- Spacer on a screw's 12 h6 journal, clamped against a bearing's inner ring; a rubber seal runs on it. The same piece serves both sides of the bearing pair.
- Measured from the ring's face: one seal occupies 1 to 4 mm, the other 5 to 8 mm.
- Seals: for a 17 mm shaft. In assembly, sleeve and seal are pushed together with the ring end leading.
- Inner ring: 17.1 mm outside; the outer ring must not be touched.
- Beyond the farther seal, a 22 mm locknut bears on the sleeve and must not rub the seal's seat.
- Axial load 2,000 N plus the clamping force.
- 1,200 a year.

Parallel end faces matter most: any wedge would bend the journal when the locknut is tightened. The sleeve is turned from 11SMnPb30, reamed, parted off and tumbled, then both faces are ground parallel and it is blackened.

The outside is 17 mm, as the seals want, and that also keeps it on the inner ring. The bore is 12.03, an easy slide on the journal. At 9 mm long it passes the farther seal by 1 mm, which is the locknut's running gap.

The last millimetre at the ring end tapers to 16.2 mm and leads the seal's lip on without folding it. The nearer seal only begins where this taper ends, so both lips run on the full diameter. The smallest face, at the taper, has 92 mm²; 2,000 N puts 22 MPa on it.

The part in CadQuery (millimetres):

```python
"""Sleeve. Its nose, at the top, bears on the inner ring."""

import cadquery as cq

SLEEVE_D, SLEEVE_BORE, SLEEVE_L = 17, 12.03, 9
SLEEVE_NOSE_D, SLEEVE_NOSE_L = 16.2, 1  # leads the seal's lip on
profile = [(SLEEVE_BORE / 2, 0), (SLEEVE_D / 2, 0), (SLEEVE_D / 2, SLEEVE_L - SLEEVE_NOSE_L),
           (SLEEVE_NOSE_D / 2, SLEEVE_L), (SLEEVE_BORE / 2, SLEEVE_L)]

result = cq.Workplane("XZ").polyline(profile).close().revolve(360, (0, 0, 0), (0, 1, 0))
```
